Each of the four guide rollers on a forklift's carriage needs an axle, so 400 are made a year. It is fixed in a 25 mm reamed hole in a steel cheek 20 mm thick and carries a sealed roller with a bore of 35 mm and a width of 21 mm, which runs inside a mast channel whose web stands 29 mm from the cheek's outer face; the roller brings 5.8 kN across the axle. On the same axis a bronze pad, 19.9 mm in diameter and 22 mm long, slides on that web with up to 1.6 kN, and an M10 screw, locked by a nut inside the cheek, must set it 3 mm in or out to suit the welded mast.

Roller and pad share one axis, so the pin has to be axle and pad holder at once. It is turned from tempered 42CrMo4 bar, and both seats are ground.

A 25.05 mm shank presses into the cheek. A collar 44 mm across and 3 mm thick stops it there and holds the roller off the cheek. Beyond it a 35.02 mm seat takes the roller's inner ring tightly. The pin ends 1 mm inside the roller and 6 mm short of the web.

The outer end is bored 20 mm wide and 20 mm deep. The pad slides in it and keeps most of its length guided. An M10 thread runs through the rest, so the screw is turned and locked from inside the cheek.

The roller's middle lies 13.5 mm from the cheek. At the hollow shank 5,800 × 13.5 / 1,500 gives 52 MPa.

CAD program (CadQuery, mm):

```python
"""Roller pin."""

import cadquery as cq

RUNNER_T = 20
ROLLER_PIN = 25

ROLLER_COLLAR, ROLLER_W, ROLLER_PIN_SEAT = 3, 21, ROLLER_PIN + 0.05
PAD_D = 20
PAD_SINK = 20
ROLLER_PIN_ENDS = (-RUNNER_T - 1, ROLLER_COLLAR + ROLLER_W - 1)
BIG_SHAFT_SEAT = 35.02

start, end = ROLLER_PIN_ENDS
pin = (
    cq.Workplane("XY", origin=(0, 0, start))
    .circle(ROLLER_PIN_SEAT / 2)
    .extrude(-start)
    .faces("<Z").edges().chamfer(1)
    .faces(">Z").workplane()
    .circle(44 / 2)
    .extrude(ROLLER_COLLAR)
    .faces(">Z").workplane()
    .circle(BIG_SHAFT_SEAT / 2)
    .extrude(end - ROLLER_COLLAR)
    .faces(">Z").edges().chamfer(1)
    .faces(">Z").workplane()
    .hole(PAD_D, PAD_SINK)
    .faces(">Z").edges(cq.selectors.RadiusNthSelector(0)).chamfer(0.5)
    .faces(">Z").workplane()
    .hole(10)
)

result = pin
```
